This ring sets the distance between two rows of fixed vanes in a turbomolecular pump and surrounds the 212 mm rotor blades that turn between them, from 5.9 to 13.4 mm above its seat. The seat is a vane rim 0.6 mm thick and 219.6 mm across, in two halves that need centring; it lies on a ring with a 219.9 mm collar, whose shoulder is 2.6 mm below the seat, and the next vane rim rests at 14.9 mm, and the ring above it has a 220 mm lip that hangs down to 13.9 mm. The stack is clamped with 80 kN inside a 226 mm steel case, where the ring should absorb energy by stretching if the rotor bursts; the gas contains chlorine, and 600 a year are required.

The 14.9 mm between the two end faces fixes the spacing of the vane rows. The narrower face, 214 to 219.3 mm across inside its 0.3 mm chamfer, sees 80,000 N / 1,800 mm² = 44 MPa, far below the roughly 276 MPa yield of 6061-T6.

A 2 mm apron with a 220 mm bore hangs below the seat. It gathers the two vane halves and centres the spacer on the collar underneath, with 0.05 mm clearance all round. It ends 0.6 mm above the lower shoulder, so the load stays on the vane rim. The upper end repeats the collar, and its shoulder lies 1 mm below the next ring's lip.

The 214 mm bore clears the blade tips by 1 mm. The outside is 224 mm, which lets the ring stretch 1 mm before it touches the case. Aluminium can yield that far, about 0.9%, and takes up energy as it does.

The ring is turned, and nickel-plated against the gas.

The model, in build123d:

```python
"""Middle spacer."""

from collections import namedtuple
from build123d import *

PLAY = 0.05
Stator = namedtuple("Stator", "height neck vanes angle t")
Row = namedtuple("Row", "stator height root blades root_angle tip_angle root_t")
SHROUD_R = 107
STEP_R = 110
SPACER_R = 112
STEP_H = 2
ROW_GAP = 1.5
UPPER, MIDDLE, LOWER = Stator(10, 34, 28, 35, 1), Stator(7, 45, 32, 24, 1), Stator(5, 60, 40, 20, 0.6)
ROWS = [Row(UPPER, 15, 35, 15, 50, 28, 2), Row(MIDDLE, 11, 46, 19, 44, 26, 1.7), Row(LOWER, 7.5, 61, 27, 28, 20, 1.4),
        *[Row(LOWER, 5.5, 61, 37, 26, 16, 1.4)] * 5]
STAGE_H = [row.height + row.stator.height + 2 * ROW_GAP for row in ROWS]
SPACER_H = [STAGE_H[i] - ROWS[i].stator.t for i in (1, 2, 3)]


def section(*corners):
    """Half section of a turned piece; a corner is (r, z), (r, z, chamfer) or (r, z, 0, radius)."""
    with BuildSketch(Plane.XZ) as sketch:
        Polygon(*[corner[:2] for corner in corners], align=None)
        for r, z, *size in corners:
            if size:
                vertex = sketch.vertices().sort_by_distance((r, z))[0]
                (chamfer if size[0] else fillet)(vertex, size[-1])
    return sketch.sketch


top = SPACER_H[1]

with BuildPart() as piece:
    revolve(section((SHROUD_R, 0), (STEP_R, 0), (STEP_R, -STEP_H), (SPACER_R, -STEP_H), (SPACER_R, top - STEP_H),
                    (STEP_R - PLAY, top - STEP_H), (STEP_R - PLAY, top, 0.3), (SHROUD_R, top)), Axis.Z)

result = piece.part
```
